The torch lifter needs its upper plate, which locates the screw, the guide rods and the motor. Origin: screw axis, underside of the plate.

From below come a ball bearing, 24 outside and 5 wide, on the axis, and two 10 mm rods at x ±24. On top stands a gear motor of 38 diameter, with a boss of 22 x 1 and four M3 threads on a 31 circle, at 45 degrees to x. The bearing takes the screw's thrust both ways, up to 400 N if the lift jams.

An upright back plate meets this part at y 35. A folded cover encloses it, 73 wide inside and 28.4 in front of the axis; both are fixed to it. The top also takes one M16 x 1 and one M12 x 1 round socket, and the motor's lead in a grommet for a 6 mm hole. Sparks and dust outside. 300 a year.

Screw, rods and motor must share one set of centres, so all their bores are cut from below in one set-up. That calls for milling, from 6061 bar 12 thick.

The bearing's seat is 24 x 5. Above it the bore narrows to 22, which also centres the motor's boss. The shoulder left is 1 wide, or 72 mm²; an upward thrust of 400 N presses on it with 5.6 MPa. Downward thrust needs a retaining plate below, held by the motor's own screws through the four 3.4 holes.

The rods sit in blind seats 4 deep. These leave 7 of metal to the bearing.

Both sockets screw into threads in the plate, at (25, 22) and (25, -15), outside the motor's 38 circle so that plugs go on beside it. The lead's hole is at (-18, -21). The outline is 73 x 63. Two M4 threads in the rear edge take the back plate, and two M3 in each side take the cover.

CAD program (CadQuery, mm):

```python
"""Lifter top."""

import math
import cadquery as cq

PITCH = {3: 0.5, 4: 0.7}
CLEAR = {3: 3.4}
LEAD_IN = 0.4

ROD_D = 10
SHEET = 1.5

LIFTER_W = 76
LIFTER_T = 8
TOP_T = 12
LIFTER_BACK = 35
LIFTER_FRONT = 28
GUIDE_X = 24
GUIDE_SEAT = 4
END_W = LIFTER_W - 2 * SHEET
END_CORNER_R = 2
THRUST = (15, 24, 5)
LIFT_MOTOR_PCD = 31
LIFT_MOTOR_BOSS = 22
LIFTER_SOCKET_AT, VALVE_SOCKET_AT, MOTOR_LEAD_AT, MOTOR_LEAD_HOLE = (25, 22), (25, -15), (-18, -21), 6  # GX16, GX12
END_SCREW_X = (-12, 12)
LIFTER_COVER_Y = (-22, 9)


def polar(r, angle):
    return r * math.cos(math.radians(angle)), r * math.sin(math.radians(angle))


def tapped(body, plane, points, d, depth, way=1):
    """Cuts blind tapped holes, each with its deeper tap drill."""
    return (
        body.copyWorkplane(plane)
        .pushPoints(points).circle(d / 2).cutBlind(way * depth)
        .pushPoints(points).circle((d - PITCH[d]) / 2).cutBlind(way * (depth + 3 * PITCH[d]))
    )


# plate with the thrust bearing and guide rod seats, each with a lead-in
plate = (
    cq.Workplane("XY")
    .moveTo(0, (LIFTER_BACK - LIFTER_FRONT) / 2)
    .rect(END_W, LIFTER_BACK + LIFTER_FRONT)
    .extrude(TOP_T)
    .pushPoints([(0, 0)]).circle(THRUST[1] / 2).cutBlind(THRUST[2])
    .pushPoints([(-GUIDE_X, 0), (GUIDE_X, 0)]).circle(ROD_D / 2).cutBlind(GUIDE_SEAT)
    .faces("<Z").edges("%CIRCLE").chamfer(LEAD_IN)
    .edges("|Z").edges("<Y").fillet(END_CORNER_R)
)

# through holes: motor boss, sockets, motor lead and motor screws
plate = (
    plate
    .pushPoints([(0, 0)]).circle(LIFT_MOTOR_BOSS / 2).cutBlind(TOP_T)
    .pushPoints([LIFTER_SOCKET_AT]).circle(16 / 2).cutBlind(TOP_T)
    .pushPoints([VALVE_SOCKET_AT]).circle(12 / 2).cutBlind(TOP_T)
    .pushPoints([MOTOR_LEAD_AT]).circle(MOTOR_LEAD_HOLE / 2).cutBlind(TOP_T)
    .pushPoints([polar(LIFT_MOTOR_PCD / 2, a) for a in (45, 135, 225, 315)]).circle(CLEAR[3] / 2).cutBlind(TOP_T)
)

# tapped holes in the back and the sides
back = cq.Workplane("XZ", origin=(0, LIFTER_BACK, LIFTER_T / 2))
plate = tapped(plate, back, [(x, 0) for x in END_SCREW_X], 4, 10)
for side in (-1, 1):
    flank = cq.Workplane("YZ", origin=(side * END_W / 2, 0, LIFTER_T / 2))
    plate = tapped(plate, flank, [(y, 0) for y in LIFTER_COVER_Y], 3, 6, -side)

result = plate
```
